Electronics deck of a quadcopter frame, clamped on top of four arm roots and running back to the tail. Positions in mm from the middle of the motor pattern, x forward.

- One M3 screw per arm comes up at (±20.5, ±22.1) and must find a thread here. Thrust loads it with 83 N.
- Flight boards mount on 30.5 and 20 squares about the datum, M3. The arm roots run directly under these holes and must slide out with the boards in place.
- A video transmitter mounts on a 20 square, M2, centred on x −52.7.
- M3 standoffs stand on top at (−30.5, ±15.25) and (−78, ±17).
- Cables need tying down beside the boards and at the tail.

Yearly need: 5,000. Low mass matters.

Arms have to slide out under the boards, so nothing may stand below this plate at the board patterns. Their holes are countersunk from the underside, 6.8 mm across for M3 and 4.8 for M2. An M3 countersink is 1.8 mm deep, which settles the thickness at 2 mm.

The material is phenolic laminate, which insulates the boards. It is routed underside up, so that the countersinks come in the same set-up as the outline.

At each outer arm screw a 4.2 mm hole takes a knurled press nut from above. The screw then pulls the nut's flange down on to the plate, so the 83 N doesn't rest on the knurl.

The plate is widest round these nuts and narrows to 31.6 mm behind them. Slots of 5 by 2.1 mm at the sides and 3.6 by 1.6 mm at the tail take cable ties. Four windows save weight.

The model, in FreeCAD:

```python
"""Upper main plate."""

import math
import FreeCAD as App
import Part
from FreeCAD import Vector


class Hub(tuple):
    """A circle that the outline wraps around: x, y and radius."""


PLATE_T = 2
M3_CLEAR = 3.2
M2_CLEAR = 2.2
SINK_M2, SINK_M3 = 4.8, 6.8  # 90 degree countersinks that take ISO 10642 heads flush
ARM_ANGLE = 56.2
INNER_SCREW = (10.4, 7)
OUTER_SCREW_AT = 18.2
STACK, SMALL_STACK = 30.5, 20  # flight stack patterns 30.5 x 30.5 and 20 x 20, M3; countersunk from below, so that no head stands in an arm's way
VIDEO_X, VIDEO_PATTERN = -52.7, 20  # video unit pattern 20 x 20, M2 countersunk
MID_POST = (-30.5, 15.25)
TAIL_POST = (-78, 17)


def on_arm(along):
    """The point of the front left arm's centre line that lies so far from its inner screw."""
    angle = math.radians(ARM_ANGLE)
    return (INNER_SCREW[0] + along * math.cos(angle), INNER_SCREW[1] + along * math.sin(angle))


OUTER_SCREW = on_arm(OUTER_SCREW_AT)
REAR_SCREW = (-OUTER_SCREW[0], OUTER_SCREW[1])
BODY_HALF_W = 15.8
UPPER_EDGE = [
    (16.8, 0, 2.5), Hub((21.2, 21, 7)), (0.3, 17.6, 27), Hub((*REAR_SCREW, 5.8)), (-37.5, BODY_HALF_W, 32), (-71.8, BODY_HALF_W, 5),
    Hub((*TAIL_POST, 3.7)), (-80.5, 12, 10), (-81.9, 3.6, 2), Hub((-79.6, 0, -2.4)),
]
UPPER_CENTRE_WINDOWS = [
    [(-24.6, 0, 2), (-28.8, 5, 2.5), (-32.4, 5, 1.5), (-33.7, 0, 5)],
    [Hub((-56.1, 0, 1.2)), (-66.2, 6.1, 1.8), (-69.4, 0, 2)],
]
UPPER_SIDE_WINDOWS = [[Hub((-46.1, 5.1, 1.1)), (-48.5, 9.6, 2.5), Hub((-54.8, 8.5, 1.1)), (-50, 4, 3)]]
TAIL_TIE, TAIL_TIE_L, TAIL_TIE_W = (-76.7, 6.3), 3.6, 1.6
SIDE_TIE, SIDE_TIE_L, SIDE_TIE_W, SIDE_TIE_ANGLE = (9.2, 19.8), 5, 2.1, 20
PRESS_HOLE_D = 4.2


def flipped(node):
    """A corner or hub on the other side of the x axis."""
    x, y, r = node
    return Hub((x, -y, r)) if isinstance(node, Hub) else (x, -y, r)


def whole(half):
    """The closed, symmetric outline of a left half that runs from front to rear."""
    return half + [flipped(node) for node in reversed(half) if node[1]]


def pair(*points):
    return [(x, side * y) for x, y in points for side in (1, -1)]


def four(point):
    return pair(point, (-point[0], point[1]))


def square(pitch, middle=0):
    return [(middle + x, y) for x, y in four((pitch / 2, pitch / 2))]


def tangent_arc(start, way, end):
    """The arc that leaves start along the unit vector way and runs to end."""
    chord = end - start
    length = chord.Length
    middle = start + (way * length + chord) * (0.5 / (1 + way.dot(chord) / length))
    return Part.Arc(start, middle, end).toShape()


def outline(nodes):
    """The face inside counter-clockwise nodes: straight runs, tangent to each hub and rounded at each corner."""
    centres = [Vector(x, y, 0) for x, y, _ in nodes]
    wraps = [node[2] if isinstance(node, Hub) else 0 for node in nodes]
    ways = []
    for i in range(len(nodes)):
        span = centres[i] - centres[i - 1]
        turn = -math.degrees(math.asin((wraps[i] - wraps[i - 1]) / span.Length))
        span.normalize()
        ways.append(App.Rotation(Vector(0, 0, 1), turn).multVec(span))
    bends = []
    for node, centre, wrap, come, go in zip(nodes, centres, wraps, ways, ways[1:] + ways[:1]):
        if wrap:
            ends = [centre + Vector(way.y, -way.x, 0) * wrap for way in (come, go)]
        else:
            trim = node[2] * math.tan(come.getAngle(go) / 2)
            ends = [centre - come * trim, centre + go * trim]
        bends.append((*ends, come))
    edges = []
    for (_, last, _), (start, end, come) in zip(bends[-1:] + bends, bends):
        assert (start - last).dot(come) > 0, f"the radii near {start} overlap"
        edges.append(Part.LineSegment(last, start).toShape())
        if (end - start).Length > 1e-6:
            edges.append(tangent_arc(start, come, end))
    return Part.Face(Part.Wire(edges))


def windows(on_centre, at_sides):
    right = [[flipped(node) for node in reversed(nodes)] for nodes in at_sides]
    return [outline(nodes) for nodes in [*map(whole, on_centre), *at_sides, *right]]


def slot(place, length, width, angle):
    x, y = place
    reach = (length - width) / 2
    dx, dy = reach * math.cos(math.radians(angle)), reach * math.sin(math.radians(angle))
    return outline([Hub((x - dx, y - dy, width / 2)), Hub((x + dx, y + dy, width / 2))])


def holes(points, diameter):
    return [Part.makeCylinder(diameter / 2, PLATE_T, Vector(x, y, 0)) for x, y in points]


def sunk_holes(points, diameter, sink):
    """Through holes with 90 degree countersinks in the lower face."""
    depth = (sink - diameter) / 2
    cutters = []
    for x, y in points:
        cone = Part.makeCone(sink / 2, diameter / 2, depth, Vector(x, y, 0))
        shank = Part.makeCylinder(diameter / 2, PLATE_T - depth, Vector(x, y, depth))
        cutters.append(cone.fuse(shank))
    return cutters


up = Vector(0, 0, PLATE_T)
plate = outline(whole(UPPER_EDGE)).extrude(up)

openings = windows(UPPER_CENTRE_WINDOWS, UPPER_SIDE_WINDOWS)
openings += [slot(place, TAIL_TIE_L, TAIL_TIE_W, 90) for place in pair(TAIL_TIE)]
for place, side in zip(pair(SIDE_TIE), (1, -1)):
    openings.append(slot(place, SIDE_TIE_L, SIDE_TIE_W, side * SIDE_TIE_ANGLE))
plate = plate.cut([face.extrude(up) for face in openings])

plate = plate.cut(holes(pair(MID_POST, TAIL_POST), M3_CLEAR) + holes(four(OUTER_SCREW), PRESS_HOLE_D))
plate = plate.cut(sunk_holes(square(STACK) + square(SMALL_STACK), M3_CLEAR, SINK_M3))
plate = plate.cut(sunk_holes(square(VIDEO_PATTERN, VIDEO_X), M2_CLEAR, SINK_M2))

result = plate
Part.show(result)
```
